- Body of a servo motor: holds the stator, joins both end shields and sheds the heat to still air.
- Datum: front face and axis; angles anticlockwise from horizontal, seen from behind, top at 90°.
- Stator stack: 170.3 mm across, from 56 to 236 mm, inserted from behind. A 5.5 mm lug at 300° reaches radius 86.25. Winding heads reach radius 82.9.
- Shields, 351 mm apart: sealed spigots 173.92 mm across, 9 long; four M8 screws on a 195 circle at 35, 145, 215 and 325°, entering up to 15.5; a 3 mm pin at radius 91.5, 55°.
- Power box on top, centred at 260 mm: 36 mm lead opening; M4 screws ±21 along and ±26 across; M5 earth screw 26 to the side at 180°.
- Flange bolts at the four corners, 76 mm from both centre planes, need spanner room.
- Two M8 lifting eyes; motor mass 50 kg.
- Torque 160 N m, also with the housing above 120 °C.
- Fits a 192 mm square. 4,000 a year.

The section is constant along the length, so I extrude it in 6063-T6, saw it a little long and face both ends to 351 mm. Draft on a casting this long would cost about 6 mm a side at 1°.

- The extruded bore is 168. Boring it to 170 for the stack leaves a 1 mm shoulder at 56 mm as a stop. Both ends are bored to 174 for the spigots.
- The stack is 0.3 oversize and shrinks in. A hot housing can let go, so a 6 mm keyway takes the lug. Its floor is at radius 86.5, inside the 87 of the spigot seats, so broaching right through leaves the sealing faces whole. Nearly 15 mm of wall stands behind it.
- Corner channels have faces 64 from the axis, 12 from the centres of the flange bolts. The section leaves at least 10 mm of wall round the stack.
- Three grooves along each face edge add cooling surface.
- M8 threads are 18 deep for the shield screws. The eyes sit in the upper channels, one on each side.

The model, in CadQuery:

```python
"""Housing: z runs rearward from its front face, y is up.

Stations (_AT, and those in EYES and GROOVE_HOLES) count from the motor's flange face, 19 mm in front of the housing.
"""

import math
import cadquery as cq

FLANGE = 192
LEAD_IN = 0.5
HOUSING_AT = 19
HOUSING_L = 351
CHANNEL = 64  # from the axis to the faces of a corner channel
CHANNEL_R = 12
GROOVES = ((37.25, 4.5, 3), (49, 6, 7), (58, 6, 7))  # middle, width, depth
RIB_R = 1
EXTRUDED_BORE = 168
REGISTER_D = 174  # both shields centre in it
REGISTER_L = 10
SHIELD_SCREW_R = 97.5
SHIELD_SCREW_ANGLES = (35, 145, 215, 325)
SHIELD_TAP_DEPTH = 18
DOWEL_R = 91.5
DOWEL_ANGLE = 55
DOWEL_HOLE = 3.5
DOWEL_HOLE_DEPTH = 9
EYES = ((78, -83), (233, 83))  # M8 lifting holes in the upper channels: station, side
EYE_TAP_DEPTH = 15
EYE_SEAT = (21, 0.2)  # spot face for the collar of a DIN 580 eye bolt
WINDOW_D = 36  # the leads rise through it
GROOVE_HOLES = ((278, 1), (339, 1), (257, -1), (318, -1))  # blind, in the inner grooves of the face at -x: station, upper or lower
GROOVE_HOLE = (3, 5)  # diameter, depth
THREAD = {2.5: (0.45, 2.05, 2.9), 3: (0.5, 2.5, 3.4), 4: (0.7, 3.3, 4.5), 5: (0.8, 4.2, 5.5), 6: (1, 5, 6.6), 8: (1.25, 6.8, 9), 12: (1.75, 10.2, 13.5)}
STACK_AT = 75
STACK_L = 180
STATOR_SEAT = 170
KEYWAY = (6, 86.5)  # along the housing's bore, shallower than its registers: width, radius of its floor
KEYWAY_ANGLE = 300  # behind a tooth, where the wall is thick
BOX_AT = 279
BOX_SCREWS = (21, 26)
BOX_TAP_DEPTH = 9.5
EARTH_SCREW = (0, -26)


def tan(degrees):
    return math.tan(math.radians(degrees))


def polar(radius, degrees):
    return radius * math.cos(math.radians(degrees)), radius * math.sin(math.radians(degrees))


def corners(x, y):
    return [(x, y), (-x, y), (-x, -y), (x, -y)]


def turned(*points):
    """A solid of revolution about z, through (radius, z) points."""
    return cq.Workplane("XZ").polyline(points).close().revolve(360, (0, 0, 0), (0, 1, 0))


def drilled(d, depth):
    """A blind hole with its drill point, from z = 0 downward."""
    return turned((0, 0), (0, -depth - d / 2 * tan(20)), (d / 2, -depth), (d / 2, 0))


def drill_depth(size, depth):
    return depth + 2.5 * THREAD[size][0]


def tapped(size, depth):
    """A blind tapped hole, from z = 0 downward: the thread, and the tap drill beyond it."""
    thread = cq.Workplane("XY").circle(size / 2).extrude(-depth)
    return thread.union(drilled(THREAD[size][1], drill_depth(size, depth)))


def at_each(points, tool):
    """Copies of a tool at the points or locations on a workplane's stack."""
    return points.eachpoint(lambda loc: tool.val().moved(loc), True)


SHIELD_SCREWS = [polar(SHIELD_SCREW_R, a) for a in SHIELD_SCREW_ANGLES]
DOWEL = polar(DOWEL_R, DOWEL_ANGLE)
GROOVE_FLOOR = FLANGE / 2 - GROOVES[0][2]
GROOVE_SPOTS = [(-GROOVE_FLOOR, side * GROOVES[0][0], at - HOUSING_AT) for at, side in GROOVE_HOLES]


def extrusion():
    """The extruded profile: four flat faces with ribbed edges, and four corner channels."""
    half = FLANGE / 2
    channels = (
        cq.Workplane("XY")
        .pushPoints(corners(half, half))
        .rect(FLANGE - 2 * CHANNEL, FLANGE - 2 * CHANNEL)
        .extrude(HOUSING_L)
        .edges("|Z")
        .fillet(CHANNEL_R)
    )
    body = cq.Workplane("XY").rect(FLANGE, FLANGE).extrude(HOUSING_L).cut(channels)
    for middle, width, depth in GROOVES:
        for spots, angle in ((corners(half, middle), 0), (corners(middle, half), 90)):
            body = body.cut(cq.Workplane("XY").pushPoints(spots).slot2D(2 * depth, width, angle).extrude(HOUSING_L))
    body = (
        body.edges("|Z")
        .filter(lambda e: max(abs(e.Center().x), abs(e.Center().y)) > half - 0.01)
        .fillet(RIB_R * 0.7)
    )
    return body.cut(cq.Workplane("XY").circle(EXTRUDED_BORE / 2).extrude(HOUSING_L))


seat_from, seat_to = STACK_AT - HOUSING_AT, STACK_AT + STACK_L - HOUSING_AT
register, seat = REGISTER_D / 2, STATOR_SEAT / 2

housing = extrusion()
housing = housing.cut(turned((0, 0), (register + LEAD_IN, 0), (register, 3 * LEAD_IN), (register, REGISTER_L), (0, REGISTER_L)))
housing = housing.cut(turned((0, seat_from), (seat, seat_from), (seat, seat_to), (register, seat_to + 6), (register, HOUSING_L - 3 * LEAD_IN),
                             (register + LEAD_IN, HOUSING_L), (0, HOUSING_L)))

keyway = (
    cq.Workplane("XY")
    .center(KEYWAY[1] - KEYWAY[0] / 2, 0)
    .rect(KEYWAY[0], KEYWAY[0])
    .extrude(HOUSING_L)
    .rotate((0, 0, 0), (0, 0, 1), KEYWAY_ANGLE)
)
housing = housing.cut(keyway)

for z, flip in ((0, 180), (HOUSING_L, 0)):
    screws = cq.Workplane("XY").pushPoints([cq.Location((x, y, z), (flip, 0, 0)) for x, y in SHIELD_SCREWS])
    housing = housing.cut(at_each(screws, tapped(8, SHIELD_TAP_DEPTH)))
    dowel = cq.Workplane("XY").pushPoints([cq.Location((DOWEL[0], DOWEL[1], z), (flip, 0, 0))])
    housing = housing.cut(at_each(dowel, drilled(DOWEL_HOLE, DOWEL_HOLE_DEPTH)))

eyes = cq.Workplane("XY").pushPoints([cq.Location((side, CHANNEL, at - HOUSING_AT), (-90, 0, 0)) for at, side in EYES])
eye_seat = cq.Workplane("XY").workplane(offset=-EYE_SEAT[1]).circle(EYE_SEAT[0] / 2).extrude(CHANNEL_R)
housing = housing.cut(at_each(eyes, tapped(8, EYE_TAP_DEPTH))).cut(at_each(eyes, eye_seat))

box_face = cq.Plane(origin=(0, FLANGE / 2, BOX_AT - HOUSING_AT), xDir=(0, 0, 1), normal=(0, 1, 0))
housing = housing.cut(cq.Workplane(box_face).circle(WINDOW_D / 2).extrude(-FLANGE / 8))
housing = housing.cut(at_each(cq.Workplane(box_face).pushPoints(corners(*BOX_SCREWS)), tapped(4, BOX_TAP_DEPTH)))
housing = housing.cut(at_each(cq.Workplane(box_face).pushPoints([EARTH_SCREW]), tapped(5, BOX_TAP_DEPTH - 1)))

groove_spots = cq.Workplane("XY").pushPoints([cq.Location(at, (0, -90, 0)) for at in GROOVE_SPOTS])
housing = housing.cut(at_each(groove_spots, drilled(GROOVE_HOLE[0], GROOVE_HOLE[1] + 1).translate((0, 0, 1))))

result = housing
```
